- Upper shell of a quadcopter's folding arm; a cover closes it from below.
- Datum: rotor axis at the arm's mid-height. Distances run inboard, rearward and up.
- Pivot: vertical post of the body, 54.0 mm inboard, 3.2 mm rearward, 5.3 mm thick at its foot and 5.0 mm at the arm's top. The body leaves 11.8 mm of height there.
- The arm folds 90° rearward. Body edges stop its front face when open and its rear face when folded, each 6 mm from its centre line.
- A spring nib presses on the root from the body's side, 6.65 mm from the pivot with the arm at either stop. It may be lifted to 7.5 mm and must hold the arm at both. Seen from the pivot, it lies 10.5° forward of the open arm's inboard direction; it is 8 mm high, from 1.15 mm below the datum up.
- Motor: 8 × 20 mm, lying along the arm, 9.8 to 29.8 mm inboard, pushed up from below. It drives a crown gear on the rotor shaft, so their heights must agree.
- Upper shaft bearing: 5 × 2.5 mm, from 6.75 mm up.
- Loads: 0.45 N lift, 5 mN·m rotor reaction.
- Four wires leave at the root.
- A rotor guard clips into the arm's outer end, in a slot 8.4 mm wide, from 2.55 mm below the datum to 2.25 mm above it.

Lift bends the root with only 0.45 N × 54 mm = 24 mN·m, so a 12 × 11.5 mm ABS channel with 1 mm walls is ample; drops matter more. It is moulded open underneath.

Gear mesh decides the inside. Two arched cradles for the motor and the bearing's seat all face down, so one core forms them and fixes their heights together. The bearing is pressed in with 0.03 mm of interference.

The root is a tapered sleeve on the post, with a strut from it to the face that meets the open stop. Round it runs a lobe between two flats. Its ramps rise from 6.3 to 7.45 mm, so the nib drives the arm home over the last 10° or so before either stop. The lobe tapers below, and lifts the nib as the arm is lowered into place.

Four slots above the motor and behind it let heat out. A notch in the root passes the wires. The U-shaped slot in the pod's tip needs the mould's one slide.

CAD program (CadQuery, mm):

```python
"""Front left arm. The origin is on the rotor axis, 31.75 mm below the brief's datum; x runs outboard, y rearward and z up."""

import math
import cadquery as cq

WALL = 0.9
DRAFT = 0.7
PLAY = 0.2
TIGHT = 0.03
PILOT = 1.1
BOSS = 3.4
FRONT_ROTOR, FRONT_SWEEP, FRONT_PIVOT, FRONT_FOLD = (74.5, -68), -10.5, (22, -55), 90
POST = 5.0
LEAF = (21.8, 8, 0.25)
LEAF_Z = 34.6
ARM_BOTTOM, ARM_TOP, ARM_HALF, ARM_WALL = 26, 37.5, 6, 1
ARM_MID = (ARM_BOTTOM + ARM_TOP) / 2
POD, POD_TOP, SHOULDER, SHOULDER_HALF = 10.25, 38, 13.4, 7.35
SLOT_FIRST, SLOT_PITCH, SLOT = 16.3, 6.2, (2.7, 7.2)
GUARD_SLOT, GUARD_TONGUE = (4.2, 29.2, 34), (2, 31.2)  # half width, bottom, top; half width, bottom
ROOT_FLAT, ROOT_HOOK = 6.35, [(10.6, 0.8), (8.9, 5.4, 0.8)]  # front root: detent flats and hook, from the pivot
RAMP = [(-2, 6.3), (6, 6.95), (13, 7.45)]  # each flank of the front root's lobe: angle from the nib, radius
COVER = 1
SHOULDER_SCREW, ROOT_SCREWS, ROOT_SEAT = (-10.9, 5.6), {"front": (-40, 0), "rear": (-33.4, 2.1)}, 27.3
EARS, EAR_HALF = (-12.9, -6), 6.35  # pocket in the shoulder for the cover's ears
CAP_STEPS = [(8.25, 39.2), (7.65, 40.3), (7, 42)]  # radius, top
MOTOR = (8, 20)
MOTOR_FACE = -9.8
CRADLES = (-13.6, -25.6)
BEARING = (2, 5, 2.5)
BEARING_HIGH = 38.5


def lean(height, angle=DRAFT):
    return abs(height) * math.tan(math.radians(angle))


def turn(point, angle, origin=(0, 0)):
    """A plan point turned about zero and moved to origin; a corner radius stays."""
    c, s = math.cos(math.radians(angle)), math.sin(math.radians(angle))
    return (origin[0] + point[0] * c - point[1] * s, origin[1] + point[0] * s + point[1] * c, *point[2:])


def box(x0, x1, y0, y1, radius=None):
    return [(x, y, radius) if radius else (x, y) for x, y in ((x0, y0), (x1, y0), (x1, y1), (x0, y1))]


def shrunk(points, inset):
    """The corners of an outline moved in by inset, each with its two headings and its turn."""
    spots, count = [cq.Vector(p[0], p[1]) for p in points], len(points)
    hand = math.copysign(1, sum(spots[k - 1].cross(spots[k]).z for k in range(count)))
    for k, spot in enumerate(spots):
        a, b = (spot - spots[k - 1]).normalized(), (spots[(k + 1) % count] - spot).normalized()
        inward = cq.Vector(-a.y - b.y, a.x + b.x) * (hand / (1 + a.dot(b)))
        yield spot + inward * inset, a, b, hand * math.atan2(a.cross(b).z, a.dot(b))


def outline(points, inset=0.0, on="XY", height=0.0):
    """A closed wire through corners (x, y) or (x, y, radius), moved in by inset."""
    sketch = cq.Workplane(on).workplane(offset=height)
    for k, (point, (spot, a, b, bend)) in enumerate(zip(points, shrunk(points, inset))):
        rounded = len(point) > 2 and abs(bend) >= 1e-4
        radius = max(point[2] - inset * math.copysign(1, bend), 0.15) if rounded else 0
        reach = radius * math.tan(abs(bend) / 2)
        start = spot - a * reach
        sketch = sketch.lineTo(start.x, start.y) if k else sketch.moveTo(start.x, start.y)
        if rounded:
            middle = spot + (b - a).normalized() * (radius / math.cos(bend / 2) - radius)
            end = spot + b * reach
            sketch = sketch.threePointArc((middle.x, middle.y), (end.x, end.y))
    return sketch.close()


def stack(points, *levels):
    """A solid through one outline at levels (height, inset): drafts and chamfers."""
    return cq.Workplane(obj=cq.Solid.makeLoft([outline(points, inset, height=z).val() for z, inset in levels], True))


def rib(points, root, tip, draft=DRAFT):
    return stack(points, (root, 0), (tip, lean(tip - root, draft)))


def slab(points, start, end, on="XY"):
    return outline(points, on=on, height=start).extrude(end - start)


def post(at, d, root, tip):
    """A round boss or hole, d across at its root."""
    way = cq.Vector(0, 0, math.copysign(1, tip - root))
    return cq.Workplane(obj=cq.Solid.makeCone(d / 2, d / 2 - lean(tip - root), abs(tip - root), cq.Vector(at[0], at[1], root), way))


def turned(profile):
    """A profile (radius, height[, corner radius]) revolved about the z axis."""
    return outline(profile, on="XZ").revolve(360, (0, 0, 0), (0, 1, 0))


def pilot(at, mouth, bottom):
    """A screw's pilot hole with its lead-in."""
    way, taper = math.copysign(1, bottom - mouth), lean(bottom - mouth, 0.8) / 2
    profile = [(0, mouth), (PILOT / 2 + 0.2, mouth), (PILOT / 2 + taper, mouth + 0.3 * way), (PILOT / 2 - taper, bottom), (0, bottom)]
    return turned(profile).translate((at[0], at[1], 0))


ROOT = turn((FRONT_PIVOT[0] - FRONT_ROTOR[0], FRONT_PIVOT[1] - FRONT_ROTOR[1]), -FRONT_SWEEP)  # the front pivot in its arm's frame


def arm_skin(plan):
    """A plan drawn both ways from the arm's middle, with its upper edge broken."""
    return stack(plan, (ARM_BOTTOM, lean(ARM_MID - ARM_BOTTOM)), (ARM_MID, 0), (ARM_TOP - 0.45, lean(ARM_TOP - 0.45 - ARM_MID)), (ARM_TOP, 0.5))


def arm_room(plan):
    return stack(plan, (ARM_BOTTOM - 1, ARM_WALL), (ARM_TOP - ARM_WALL, ARM_WALL + lean(ARM_TOP - ARM_BOTTOM, 0.55)))


SHOULDER_PLAN = [(-SHOULDER - 0.9, -ARM_HALF, 1), (-SHOULDER + 0.3, -SHOULDER_HALF, 1.2), (-5, -SHOULDER_HALF), (-5, SHOULDER_HALF), (-SHOULDER + 0.3, SHOULDER_HALF, 1.2), (-SHOULDER - 0.9, ARM_HALF, 1)]


def root_plan():
    """A front arm's root: hook, two detent flats, and a round into the front face."""
    front = -ROOT_FLAT, -(ARM_HALF + ROOT[1]) / math.cos(math.radians(FRONT_SWEEP)) - ROOT_FLAT * math.tan(math.radians(FRONT_SWEEP))
    points = [turn(p, -FRONT_SWEEP, ROOT) for p in (*ROOT_HOOK, (2.5, ROOT_FLAT), (-ROOT_FLAT, ROOT_FLAT, 5.5), (*front, 6))]
    return [(points[0][0], ARM_HALF, 0.6), *points[1:]]


def slot_outlines(kind):
    """Four cooling slots, all alike on a front arm; a rear arm, which shares this code, has a shorter last one."""
    ends = [SLOT[1] / 2] * 3 + [SLOT[1] / 2 if kind == "front" else 0]
    return [box(-x - SLOT[0] / 2, -x + SLOT[0] / 2, -SLOT[1] / 2, end, 0.6) for k, end in enumerate(ends) for x in [SLOT_FIRST + k * SLOT_PITCH]]


def guard_slot():
    """The U in the pod's tip, where a rotor guard clips in."""
    (half, low, high), (inner, tip) = GUARD_SLOT, GUARD_TONGUE
    return [(-half, low, 0.8), (half, low, 0.8), (half, high, 0.5), (inner, high, 0.5), (inner, tip, 0.6), (-inner, tip, 0.6), (-inner, high, 0.5), (-half, high, 0.5)]


def motor_bed():
    return cq.Workplane("YZ", origin=(MOTOR_FACE + 0.1, 0, ARM_MID)).circle(MOTOR[0] / 2).extrude(-MOTOR[1] - 0.2)


def pod_cap():
    """The pod's stepped, polished top; its boss holds the upper bearing."""
    (wide, low), (middle, step), (narrow, top) = CAP_STEPS
    roof, seat = ARM_TOP - ARM_WALL, (BEARING[1] - TIGHT) / 2
    return turned([(1.8, top), (narrow, top, 0.7), (narrow + 0.03, step), (middle, step, 0.45), (middle + 0.02, low), (wide - 0.05, low, 0.45), (wide, roof),
                   (wide - 1, roof), (wide - 1.05, low - 0.6), (narrow - 1, step - 0.6), (narrow - 1.03, top - 1), (seat + 1.1, top - 1), (seat + 1.05, BEARING_HIGH),
                   (seat + 0.2, BEARING_HIGH), (seat, BEARING_HIGH + 0.3), (seat, BEARING_HIGH + BEARING[2]), (1.8, BEARING_HIGH + BEARING[2])])


def arm_shell(skin, rooms, kind):
    """What front and rear arms share: pod, shoulder, cooling slots, motor cradles and screw bosses. One core forms cradles and bearing seat, and so sets the mesh."""
    drop, cap = lean(ARM_MID - ARM_BOTTOM), CAP_STEPS[0][0] - WALL / 2
    shoulder = [(SHOULDER_SCREW[0], side * SHOULDER_SCREW[1]) for side in (1, -1)]
    pod = turned([(0, ARM_BOTTOM), (POD - drop, ARM_BOTTOM), (POD, ARM_MID), (POD - drop, POD_TOP, 0.4), (0, POD_TOP)])
    pod_room = turned([(0, 25), (POD - ARM_WALL, 25), (POD - ARM_WALL - lean(ARM_TOP - ARM_BOTTOM, 0.55), ARM_TOP - ARM_WALL), (cap, ARM_TOP - ARM_WALL),
                       (cap, ARM_TOP - 0.1), (POD - 1.3, ARM_TOP - 0.1), (POD - 1.1, POD_TOP), (0, POD_TOP)])
    arm = skin.union(pod).cut(rooms).cut(pod_room).union(pod_cap())
    for x in CRADLES:
        arm = arm.union(rib(box(x - 0.6, x + 0.6, -5.4, 5.4), ARM_TOP - 0.5, ARM_MID + 1.2).cut(motor_bed()))
    arm = arm.union(post(ROOT_SCREWS[kind], BOSS, ARM_TOP - 0.5, ROOT_SEAT + COVER))
    for at in shoulder:
        arm = arm.union(post(at, BOSS - 0.2, ARM_TOP - 0.6, ARM_BOTTOM + COVER))
    arm = arm.cut(slab(box(*EARS, -EAR_HALF, EAR_HALF), 25, ARM_BOTTOM + COVER))
    for at in shoulder:
        arm = arm.cut(pilot(at, ARM_BOTTOM + COVER, ARM_BOTTOM + 4.7))
    arm = arm.cut(pilot(ROOT_SCREWS[kind], ROOT_SEAT + COVER, ROOT_SEAT + 5.7))
    for slot in slot_outlines(kind):
        arm = arm.cut(slab(slot, ARM_MID + 3, 39))
    return arm.cut(slab(guard_slot(), 7, 13, "YZ"))


def beam_room(root):
    return arm_room([*root, (-4, -ARM_HALF), (-4, ARM_HALF)])


def wire_notch():
    """Where the wires leave a front arm's root."""
    notch = slab([(-2.1, 25), (2.1, 25), (1.9, 30.3, 0.8), (-1.9, 30.3, 0.8)], -10, -4.2, "YZ")
    return notch.rotate((0, 0, 0), (0, 0, 1), -FRONT_SWEEP - 46).translate((*ROOT, 0))


def lobe_section(z, inset):
    """The lobe between a front root's two flats: a ramp up from each, and a dwell between them."""
    first, second = [[turn((inset - r, 0), -FRONT_SWEEP - (angle if way > 0 else FRONT_FOLD - angle), ROOT) for angle, r in RAMP] for way in (1, -1)]
    crest = turn((inset - RAMP[-1][1], 0), -FRONT_SWEEP - FRONT_FOLD / 2, ROOT)
    return (
        cq.Workplane("XY", origin=(0, 0, z))
        .moveTo(*ROOT)
        .lineTo(*first[0])
        .threePointArc(first[1], first[2])
        .threePointArc(crest, second[2])
        .threePointArc(second[1], second[0])
        .close()
        .val()
    )


def make_front_left_arm():
    levels = [(ARM_BOTTOM + 0.8, 1.8), (LEAF_Z - LEAF[1] / 2, 0.02), (ARM_MID, 0), (ARM_TOP - 0.5, lean(ARM_TOP - ARM_MID)), (ARM_TOP - 0.05, 0.6)]  # it tapers below, and so lifts the nib as the arm goes on
    lobe = cq.Workplane(obj=cq.Solid.makeLoft([lobe_section(*level) for level in levels], True))
    arm = arm_shell(arm_skin([*root_plan(), *SHOULDER_PLAN]).union(lobe), beam_room(root_plan()), "front")
    arm = arm.union(post(ROOT, POST + 2.7, ARM_TOP - 0.5, ARM_BOTTOM))  # sleeve on the body's post
    strut = [(4.4, 0.5 - ARM_HALF - ROOT[1]), (5.9, 0.5 - ARM_HALF - ROOT[1]), (3.6, -1), (2.1, -1)]  # from the open stop to the sleeve
    arm = arm.union(rib(strut, ARM_TOP - 0.5, ARM_BOTTOM, 0.55).translate((*ROOT, 0)))
    arm = arm.cut(post(ROOT, POST + 0.3 + PLAY / 2, ARM_BOTTOM, ARM_TOP))
    lead_in = [(-ROOT_FLAT - 0.4, ARM_BOTTOM), (-ROOT_FLAT + 0.4, ARM_BOTTOM), (-ROOT_FLAT - 0.4, ARM_BOTTOM + 2)]  # lifts the nib over the flat's edge as the arm goes on
    return arm.cut(wire_notch()).cut(slab(lead_in, -8, 8, "XZ").rotate((0, 0, 0), (0, 0, 1), -FRONT_SWEEP).translate((*ROOT, 0)))


result = make_front_left_arm()
```
